A belt-driven slider moves a tray of wafer boats between a robot and an elevator. This piece sits on the slider and carries the tray.

Datum: middle of the slider's top face, x along the travel.
- Slider: 300 × 120 mm, with M8 threads 16 mm deep at (±120, ±40).
- Tray: 1,340 × 650 mm, loaded to 56 kg, flat underneath, with clearance holes of Ø30 above the slider's threads.
- Two bought locating pins centre the tray at (60, ±110). Each has a foot of Ø20 and an M8 stud 10 mm long.
- Elevator hooks pass close outside the tray's ends: stay within 1,320 × 640 mm.
- The tray's ends may sag 3 mm.
- Speed 1 m/s, drive force 700 N, so keep it light.
- Clean, dry air; 120 a year.

The tray overhangs the slider by more than half a metre at each end, so stiffness settles the thickness.

A 12 mm plate of 6061, 1,200 × 560 mm, is laser cut, drilled and tapped. Four windows of 340 × 150 mm take out 6.6 kg and leave about 15 kg to accelerate. The weakest section runs across two windows, where 260 mm of width remains. The load beyond it, 193 N at a mean lever of 235 mm, gives 7 MPa. Treating the whole overhang as that narrow, the tray's end sags about 1.8 mm with the plate's own weight, inside the 3 allowed.

The windows start 200 mm from the middle, clear of the slider and the pins.

Four Ø9 holes take the slider's screws. Their heads may stand proud, because the tray has clearance holes above them. The two M8 threads for the pins use 10 of the plate's 12 mm.

The model, in build123d:

```python
"""Shuttle table."""

import functools
from collections import namedtuple
from build123d import *

RIGHT = (1, 0, 0)
BACK = (0, 1, 0)
UP = (0, 0, 1)
BOTH = (-1, 1)
CUT = Mode.SUBTRACT
Section = namedtuple("Section", "w h wall")
RAIL = Section(60, 60, 3)
BEAM = Section(160, 80, 8)
BAR = RAIL.w
FLAT_SHEET = 2
M8_CLEAR = 9
Stage = namedtuple("Stage", "stroke width height slider motor feet holes")


def corners(dx, dy):
    return [(i * dx, j * dy) for i in BOTH for j in BOTH]


CARRIER_PINS = [(60, k * 110) for k in BOTH]
LOAD_X = -1220
ELEVATOR_X = 3530
SHUTTLE_TABLE = (1200, 560, 12)
BAY_LENGTH = 2455
GIRDER = Section(300, 200, 12)
SEAT_SUNK = 2
BLOCK_HEIGHT = 55
TROLLEY_SIZE = (540, 440, 20)
RAM_FACE_X = ELEVATOR_X - BEAM.h / 2
TROLLEY_X = RAM_FACE_X - BLOCK_HEIGHT
GIRDER_FACE_X = TROLLEY_X - TROLLEY_SIZE[2] - BLOCK_HEIGHT
GIRDER_X = GIRDER_FACE_X + SEAT_SUNK - GIRDER.h / 2
SHUTTLE_FEET_X = (LOAD_X - 100, BAY_LENGTH - BAR / 2, GIRDER_X)
SHUTTLE_STAGE = Stage(ELEVATOR_X - LOAD_X, 120, 80, 300, 80, [x - LOAD_X for x in SHUTTLE_FEET_X], corners(120, 40))
AL6061 = "aluminium 6061-T6"
ALUMINIUM = "aluminium"
PIECES = {}


def listed(entry):
    def mark(make):
        make = functools.cache(make)
        folder = make.__name__.removeprefix("make_")
        make.piece = folder.replace("_", " ").capitalize()
        PIECES[make.piece] = entry if "bought" in entry else {"folder": folder, **entry}
        return make
    return mark


def made(material, finish, **more):
    return listed({"material": material, "finish": finish, **more})


def rods(starts, way, d, length, mode=Mode.ADD):
    if starts:
        with Locations(*[Plane(p, z_dir=way) for p in starts]):
            Cylinder(d / 2, length, align=(Align.CENTER, Align.CENTER, Align.MIN), mode=mode)


def drill(starts, way, d, depth):
    rods(starts, way, d, depth, CUT)


@functools.cache
def rounded(w, h, r):
    with BuildSketch() as outline:
        RectangleRounded(w, h, r)
    return outline.face()


def bosses(starts, way, w, h, r, length, mode=Mode.ADD):
    """Bars with round corners; w lies along x, or along y if the bars run along x."""
    extrude([Plane(p, x_dir=BACK if way[0] else RIGHT, z_dir=way) * rounded(w, h, r) for p in starts], length, dir=way, mode=mode)


def openings(cuts, z0, z1):
    """Cuts round (x, y, d) and square (x, y, w, h) openings from z0 to z1."""
    for size in dict.fromkeys(cut[2:] for cut in cuts):
        starts = [(*cut[:2], z0) for cut in cuts if cut[2:] == size]
        if len(size) == 1:
            drill(starts, UP, *size, z1 - z0)
        else:
            bosses(starts, UP, *size, min(2 * (z1 - z0), min(size) / 4), z1 - z0, CUT)


def plate(w, h, t=FLAT_SHEET, cuts=(), r=2):
    """A flat blank on z = 0."""
    with BuildPart() as blank:
        extrude(rounded(w, h, r), t)
        openings(cuts, 0, t)
    return blank.part


@made(AL6061, ALUMINIUM)
def make_shuttle_table():
    holes = [*((*p, M8_CLEAR) for p in SHUTTLE_STAGE.holes), *((*p, 8) for p in CARRIER_PINS)]
    return plate(*SHUTTLE_TABLE, [*holes, *((x, y, 340, 150) for x, y in corners(370, 145))], r=30)


result = make_shuttle_table()
```
